Design the driving gear of a gearbox's first stage, which turns at 1,400 rpm with 7.7 Nm, both ways, in splashed oil. It meshes at 38 mm centres, 4.54:1, with a left-hand wheel of 59 teeth, normal module 1, 20° pressure angle, 18° helix and profile shift -0.35. The steel shaft that carries it is 24 mm across and ends in a 12 mm hole, 23 mm deep and countersunk at 60° to 13.5 mm; from that end face the wheel's teeth lie between 1.25 and 19.25 mm. A 24 mm shaft seal must slide on over the finished gear, and 4,000 are needed yearly.

With 59 teeth on the wheel, 4.54:1 means 13 here, right hand. So few teeth need help at the root: a shift of +0.5 thickens them and, with the wheel's -0.35, brings the pair to 38 mm. I cut the tips back to 1.4 mm above the pitch circle so they keep a tough core under the hard case. At 16.5 mm across they pass the seal easily.

The teeth are 20 mm wide and overlap the wheel at both ends. 20MnCr5 is hobbed and then carburised for hard flanks. Under load the shaft and shank bend and tilt the teeth by about 0.015 mm over the wheel's width, which would crowd the load on straight flanks onto the shank end. So both flanks of each tooth are eased by 0.015 mm toward the shank over that width and crowned by 0.004 mm. They are ground to that shape after carburising, as hardening warps teeth by more than such a crown. Both figures are too small to model, so the program only states them, for the gear's drawing.

The shank is 12.03 mm, forced into the 12 mm hole. At friction 0.1 it holds about 80 Nm, so no key is needed. A relief with 0.8 mm radii separates shank and teeth; bending there, from the side force alone, is 1.2 kN x 11.5 mm / 145 mm³ = 95 MPa.

CAD program (CadQuery, mm):

```python
"""Helical pinion. Right hand; its shank is forced into the input shaft, and meets the teeth in a rounded relief."""

from math import acos, atan, cos, degrees, pi, radians, sin, tan
import cadquery as cq

SHRINK = 0.03
MODULE = 1
HELIX = 18
PRESSURE = 20
BACKLASH = 0.07
PINION_TEETH, PINION_SHIFT, PINION_W, SHANK_D, SHANK_L = 13, 0.5, 20, 12, 22
TOP_ADDENDUM = 1.4  # the pinion's tips are cut back to this, to keep a tough core under the case
PINION_CROWN, PINION_TAPER = 0.004, 0.015  # both flanks ground crowned, and eased toward the shank against bending; too small to model
SHANK_RELIEF = (0.8, 0.3, 2.5)  # DIN 509 E: radius, depth, width


def involute(base, r):
    angle = acos(min(base / r, 1))
    return tan(angle) - angle


def gear_section(teeth, root, foot, tip, flank):
    """Flanks from foot to tip, and round roots. One tooth points along +X, its sides at the angles flank(side, r)."""
    def at(r, angle):
        return r * cos(angle), r * sin(angle)

    radii, pitch = [foot + (tip - foot) * (k / 6) ** 1.5 for k in range(7)], 2 * pi / teeth
    section = cq.Workplane("XY").moveTo(*at(foot, flank(-1, foot)))
    for middle in (k * pitch for k in range(teeth)):
        rise, fall = ([at(r, middle + flank(s, r)) for r in radii] for s in (-1, 1))
        section = (
            section.spline(rise[1:], includeCurrent=True)
            .threePointArc(at(tip, middle), fall[-1])
            .spline(fall[-2::-1], includeCurrent=True)
            .threePointArc(at(root, middle + pitch / 2), at(foot, middle + pitch + flank(-1, foot)))
        )
    return section.close()


def pitch_radius(teeth):
    return MODULE * teeth / 2 / cos(radians(HELIX))


def tip_diameter(teeth, shift):
    return 2 * (pitch_radius(teeth) + MODULE * min(1 + shift, TOP_ADDENDUM))


def helical_teeth(teeth, shift, width):
    r, pressure = pitch_radius(teeth), atan(tan(radians(PRESSURE)) / cos(radians(HELIX)))
    base, root = r * cos(pressure), r + MODULE * (shift - 1.25)
    half = (pi / 2 + 2 * shift * tan(radians(PRESSURE)) - BACKLASH / MODULE) / teeth + involute(base, r)
    section = gear_section(teeth, root, root + 0.25 * MODULE, tip_diameter(teeth, shift) / 2, lambda side, r: side * (half - involute(base, r)))
    return section.twistExtrude(width, helix_turn(teeth, width))


def helix_turn(teeth, length):
    return degrees(length * tan(radians(HELIX)) / pitch_radius(teeth))


blend, deep, wide = SHANK_RELIEF
teeth = (
    helical_teeth(PINION_TEETH, PINION_SHIFT, PINION_W + 1)
    .rotate((0, 0, 0), (0, 0, 1), helix_turn(PINION_TEETH, -1))
    .translate((0, 0, -1))
)
shank = cq.Workplane("XY").circle((SHANK_D + SHRINK) / 2).extrude(-SHANK_L).faces("<Z").edges().chamfer(0.5)
relief = (
    cq.Workplane("XY")
    .circle(SHANK_D)
    .circle(SHANK_D / 2 - deep)
    .extrude(-wide)
    .edges("%CIRCLE")
    .edges(cq.selectors.RadiusNthSelector(0))
    .fillet(blend)
)

result = teeth.union(shank).cut(relief)
```
